Each of a drone's two-bladed folding propellers needs its blade pins held at their upper ends, since a blade pulls outward with 3 kN at full speed and about half of that reaches the top of its pin. The piece lies on the flat top of a 22 mm wide hub; measured from the rotor's axis, the 7.98 mm pins stand 30 mm to each side, rise 2 mm above that top, the last 0.4 mm of it chamfered, and are tapped M4, and two M4 screws pass down at 10.5 mm to each side into the motor. A disc spring 16 mm across presses up around each pin with about 110 N. It works in pesticide mist, and we need 3,000 a year.

The two pins pull in opposite directions, so this is a flat tie between them. I cut it by laser from 4 mm 6061-T6, 82 mm long and as wide as the hub, with round ends about the pins. It is painted black, with the pins' seats masked: a pin has only 0.02 mm of play there, which paint would close.

Each pin enters an 8 mm seat sunk 2 mm deep on the mill, after laser cutting. The seat carries the pull, so the screw above only holds the plate down. The pin's chamfer leaves 1.6 mm of that depth to bear, so bearing pressure is 1.5 kN / (8 x 1.6 mm) = 117 MPa, well below the alloy's yield strength of about 275 MPa. The remaining 2 mm over the seat has a 4.5 mm hole for the screw.

Two more 4.5 mm holes clear the motor screws, and there is an 8 mm hole at the centre. That is the weakest section: 1.5 kN / (14 x 4 mm) = 27 MPa on average, low for this alloy.

CAD program (CadQuery, mm):

```python
"""Propeller plate."""

import cadquery as cq

M4_CLEAR = 4.5
PIVOT_R = 30
HUB_W = 22
HUB_SCREW_R = 10.5
HUB_PLATE = 4
PIVOT_D = 8
PIVOT_RECESS = 2

plate = (
    cq.Workplane("XY")
    .slot2D(2 * PIVOT_R + HUB_W, HUB_W)
    .extrude(HUB_PLATE)
)

holes = (
    cq.Workplane("XY")
    .circle(4)
    .pushPoints([(side * r, 0) for r in (HUB_SCREW_R, PIVOT_R) for side in (-1, 1)])
    .circle(M4_CLEAR / 2)
    .extrude(HUB_PLATE)
)

# seats for the blades' pins
seats = (
    cq.Workplane("XY")
    .pushPoints([(-PIVOT_R, 0), (PIVOT_R, 0)])
    .circle(PIVOT_D / 2)
    .extrude(PIVOT_RECESS)
)

result = plate.cut(holes).cut(seats)
```
